The smallest head's tilt motor needs a mount on the outside of its leg. Datum: the centre of a 20 H7 hole in the leg's outer face, z outward.

The leg is 50 mm wide. A T-slot with M6 nuts runs along it through the hole's centre. Inside the hole, 18 mm disc springs end at z = -2.6. A 15 mm rotating hub goes on from there to z = 8.4.

The motor is 32 mm across and its face must stand at z = 11. It has a 20 mm pilot, 2 mm long, and four M3 threads, 7 mm deep, on a 26 mm circle at 45° to the slot. The motor must be centred on the hole, because the gear mesh depends on it.

The mount resists 1.5 N m, takes 75 N sideways that the gear mesh puts on the motor's shaft, and holds a 215 g motor. A crew must be able to take it off from outside with a hex key. 100 a year.

One milled block of 6061-T6 does it, 11 mm thick to put the motor's face where it belongs.

Centring comes from two round fits on one axis: a 19.97 mm spigot, 2 mm long, in the leg's hole, and a 20 mm recess, 2.5 mm deep, for the motor's pilot. The spigot stops 0.6 mm short of the springs. Between the two, a 16.5 mm bore clears the turning hub by 0.75 mm all round.

Two M6 screws go into the slot nuts, 22 mm each side of centre. Their 10 mm heads then clear the motor by 1 mm, so a key reaches them with the motor in place. At 1.5 N m each sees 34 N, and the mesh's 75 N adds at most 38 N: 72 N is little for an M6. The plate is 58 x 32 mm, no wider than the motor.

The motor's own screws come from the leg's side, with heads sunk to leave 7 mm. An M3 x 12 then has 5 mm in the motor's thread.

The part in build123d (millimetres):

```python
"""Motor plate. Holds the small head's tilt motor over the hole in its leg, in which its spigot centres it"""

from build123d import *

EDGE = 0.5
SLIP = 0.03  # play of a slip fit, taken off the shaft
M3_CLEAR = 3.4
M6_CLEAR = 6.6
M3_HEAD_BORE = 6.5
WASHER_T = 1
PIN_SPACER_D = 10
FIRST_PIN_SCREW = 31  # a height on the other axes' motor mounts, from which the motor's face is worked out
MOTOR_D = 32
MOTOR_FACE = WASHER_T + FIRST_PIN_SCREW - PIN_SPACER_D / 2
MOTOR_PILOT_D = 20
MOTOR_PCD = 26
MOTOR_SCREWS = 4
MOTOR_SCREW_ANGLE = 45
PLATE_L, PLATE_CORNER, PLATE_SCREW_X = 58, 6, 22
PLATE_BORE, PLATE_SPIGOT_L, PLATE_RECESS, PLATE_COUNTERBORE = 16.5, 2, 2.5, 4
PROFILE_T = 15
PINION_HOLE_D = MOTOR_PILOT_D  # the leg's hole, H7: takes the plate's spigot
PLATE_T = MOTOR_FACE - WASHER_T - PROFILE_T
HANGING = (Align.CENTER, Align.CENTER, Align.MAX)


def rims(part, diameter, *heights):
    """The round edges of one diameter, about z, at the given heights."""
    circles = part.edges().filter_by(GeomType.CIRCLE)
    return [e for e in circles if abs(2 * e.radius - diameter) < 1e-4 and any(abs(e.arc_center.Z - z) < 1e-4 for z in heights)]


def motor_holes():
    return PolarLocations(MOTOR_PCD / 2, MOTOR_SCREWS, MOTOR_SCREW_ANGLE)


with BuildPart() as part:
    with BuildSketch():
        RectangleRounded(PLATE_L, MOTOR_D, PLATE_CORNER)
        with GridLocations(2 * PLATE_SCREW_X, 0, 2, 1):
            Circle(M6_CLEAR / 2, mode=Mode.SUBTRACT)
    extrude(amount=PLATE_T)
    Cylinder((PINION_HOLE_D - SLIP) / 2, PLATE_SPIGOT_L, align=HANGING)
    with Locations((0, 0, PLATE_T)):
        CounterBoreHole(PLATE_BORE / 2, MOTOR_PILOT_D / 2, PLATE_RECESS)
    chamfer(rims(part, MOTOR_PILOT_D, PLATE_T) + rims(part, PINION_HOLE_D - SLIP, -PLATE_SPIGOT_L), EDGE)
    with Locations(Plane((0, 0, -PLATE_SPIGOT_L), x_dir=(1, 0, 0), z_dir=(0, 0, -1))):
        with motor_holes():
            CounterBoreHole(M3_CLEAR / 2, M3_HEAD_BORE / 2, PLATE_SPIGOT_L + PLATE_COUNTERBORE)

result = part.part
```
